Two a year are needed of the long member that joins hip to ankle in a walking robot's rigid leg. It spans 658 mm between two flanges; from each, a plug 25.17 mm in diameter and 30 mm long enters it, held by retaining compound and a 4 mm spring pin, 28 mm long, set fore-and-aft 18 mm from the flange. A sliding ballast clamp, made for a 28 mm diameter, grips it from both sides through rubber over 100 degrees each and up to 70 mm of length, with up to 7.5 kN if its screws are run up fully. When the leg hits its swing stop, the hip end sees about 24 N m of fore-and-aft bending. Weight in the leg should stay low.

Clamp and plugs fix the outside at 28 and the ends at about 25.2, so what remains is the wall between them. I use 6061-T6 tube with a 1.5 mm wall, which weighs 0.22 kg. An estimated 14 kN would crush it under the clamp, against 7.5 kN applied; a trial squeeze on an offcut should confirm that.

The tube is sawn, then faced to 658 through the lathe's spindle. Each end is bored to 25.2 for 31 mm, one more than the plug's length, so the tube's end seats on the flange and not on the plug's tip. This takes only 0.1 mm off the wall and trues the bore.

The 4 mm pin holes are drilled in a jig, in line with each other, so that hip and foot face the same way. They lie at the most stressed fibres: there the section modulus is about 600 mm³, and 24 N m gives 40 MPa.

The model, in CadQuery:

```python
"""Leg tube."""

import cadquery as cq

LEG_LENGTH = 800
EDGE = 0.3
SPRING_PLATE_T = 10
SPRING_PLATE_Z = 99
PLATE_TOP_Z = SPRING_PLATE_Z + SPRING_PLATE_T
BLOCK = 50
TUBE_D = 28
TUBE_WALL, TUBE_SEAT_D = 1.5, 25.2                # the wall bears the ballast's screws at their full 3 N m
FLANGE_T = 4
PLUG_L = 30
PIN_D, PIN_IN = 4, 18                             # cross pin, from the tube's end
TUBE_Z = PLATE_TOP_Z + FLANGE_T
TUBE_L = LEG_LENGTH - BLOCK / 2 - FLANGE_T - TUBE_Z

pins = (
    cq.Workplane("XZ")
    .pushPoints([(0, PIN_IN), (0, TUBE_L - PIN_IN)])
    .circle(PIN_D / 2)
    .extrude(TUBE_D, both=True)
)

tube = (
    cq.Workplane("XY")
    .circle(TUBE_D / 2)
    .circle(TUBE_D / 2 - TUBE_WALL)
    .extrude(TUBE_L)
    .faces(">Z").workplane(origin=(0, 0, TUBE_L)).hole(TUBE_SEAT_D, PLUG_L + 1)
    .faces("<Z").workplane(origin=(0, 0, 0)).hole(TUBE_SEAT_D, PLUG_L + 1)
    .faces("<Z or >Z").edges(cq.selectors.RadiusNthSelector(0)).chamfer(EDGE)
    .cut(pins)
)

result = tube
```
